Behind each of the wearer's shoes, a strap has to be joined to a swinging link that guides the leg of a wearable seat.

Taking the link's pivot axis as datum:
- The link bar is 4.75 thick and rounded to 7.5 about its 4 mm pin; from 6 along the bar it is 20 wide. Beside it sits a rubber spacer, 8 across and 6 long, which must be squeezed by at least 0.5 so that the link doesn't flop.
- The pin is steel, 4 mm in diameter and 19 long under its head. It is pressed in from the side and stays fixed here.
- The link swings through about 190 degrees as the wearer walks and sits.
- The strap runs across the heel, 12 wide and 0.8 thick. Its ends already carry 0.7 thick hook patches when it is threaded.
- The shoe's heel lies at least 20 in front of the pivot.
- Pull: 100 N.

The fitting sees sweat, dirt and knocks. We need 40,000 a year.

A clevis on a small plate does both jobs, and at this volume it is one moulding in PA6-GF30.

The clevis gap is 10.1. With the bar in place that leaves 5.35 for the 6 mm spacer, a squeeze of 0.65. Ears about 4.4 thick take the pin in 3.96 bores, a press fit on 4 mm; each is rounded to a radius of 6 at the pin and broadens toward the plate. The plate starts 11 from the pivot, so the bar's 7.5 round end passes it with 3.5 to spare; the bar's wider part comes close to the plate only at the two ends of the swing.

The plate is 22 wide, 16 high and 6 thick, and ends 17 from the pivot, short of the shoe. The strap runs through a tunnel in it, 2 by 12.6. Strap and patch together are 1.5 thick, so the finished strap threads through. About 2 mm of plastic remains on each side of the tunnel. The tunnel widens slightly toward both ends, which lets slides form it.

The model, in CadQuery:

```python
"""Heel fitting."""

import math
import cadquery as cq

DRAFT = 1
RIB_DRAFT = 0.5
CLEVIS_GAP, CLEVIS_HALF, CLEVIS_R, CLEVIS_REACH = 5.05, 9.5, 6, 11
HEEL_W, HEEL_H, HEEL_T, HEEL_TUNNEL = 22, 16, 6, 2  # the strap passes its tunnel with its hook patches on
PIN_D = 4
PIN_GRIP = 0.04
HEEL_STRAP_W = 12


def sin(angle):
    return math.sin(math.radians(angle))


def cos(angle):
    return math.cos(math.radians(angle))


def tan(angle):
    return math.tan(math.radians(angle))


TUNNEL_Y = CLEVIS_REACH + HEEL_T / 2 + 0.1
PIN_SEAT = PIN_D - PIN_GRIP


def clevis_bore():
    return cq.Workplane("YZ").circle(PIN_SEAT / 2).extrude(CLEVIS_HALF + 0.5, both=True)


def clevis(height):
    """Two ears round a pin along x, on a plate that lies CLEVIS_REACH away along y."""
    root = CLEVIS_REACH + 1
    root_r = height / 2 - 0.8
    lean = math.degrees(math.asin((root_r - CLEVIS_R) / root))
    touch_y, touch_z = -CLEVIS_R * sin(lean), CLEVIS_R * cos(lean)
    root_z = root_r / cos(lean)
    profile = (
        cq.Workplane("YZ")
        .moveTo(root, -root_z)
        .lineTo(touch_y, -touch_z)
        .threePointArc((-CLEVIS_R, 0), (touch_y, touch_z))
        .lineTo(root, root_z)
        .close()
        .extrude(HEEL_W / 2, both=True)
    )

    # the ears thicken towards the plate on both flanks
    tip = -CLEVIS_R - 1
    outer, inner = CLEVIS_HALF - 0.1, CLEVIS_GAP
    slope = tan(RIB_DRAFT)
    walls = (
        cq.Workplane("XY")
        .polyline([
            (inner - tip * slope, tip),
            (outer + tip * slope, tip),
            (outer + root * slope, root),
            (inner - root * slope, root),
        ])
        .close()
        .extrude(HEEL_H, both=True)
    )
    ears = walls.union(walls.mirror("YZ"))
    return ears.intersect(profile).cut(clevis_bore())


plate = (
    cq.Workplane("XZ", origin=(0, CLEVIS_REACH + HEEL_T, 0))
    .placeSketch(cq.Sketch().rect(HEEL_W, HEEL_H).vertices().fillet(1.2))
    .extrude(HEEL_T, taper=DRAFT)
)

tunnel = (
    cq.Workplane("YZ", origin=(0, TUNNEL_Y, 0))
    .placeSketch(cq.Sketch().rect(HEEL_TUNNEL, HEEL_STRAP_W + 0.6).vertices().fillet(0.4))
    .extrude(HEEL_W, taper=-RIB_DRAFT)
)

heel = plate.union(clevis(HEEL_H - 1)).cut(tunnel.mirror("YZ", union=True))

result = heel
```
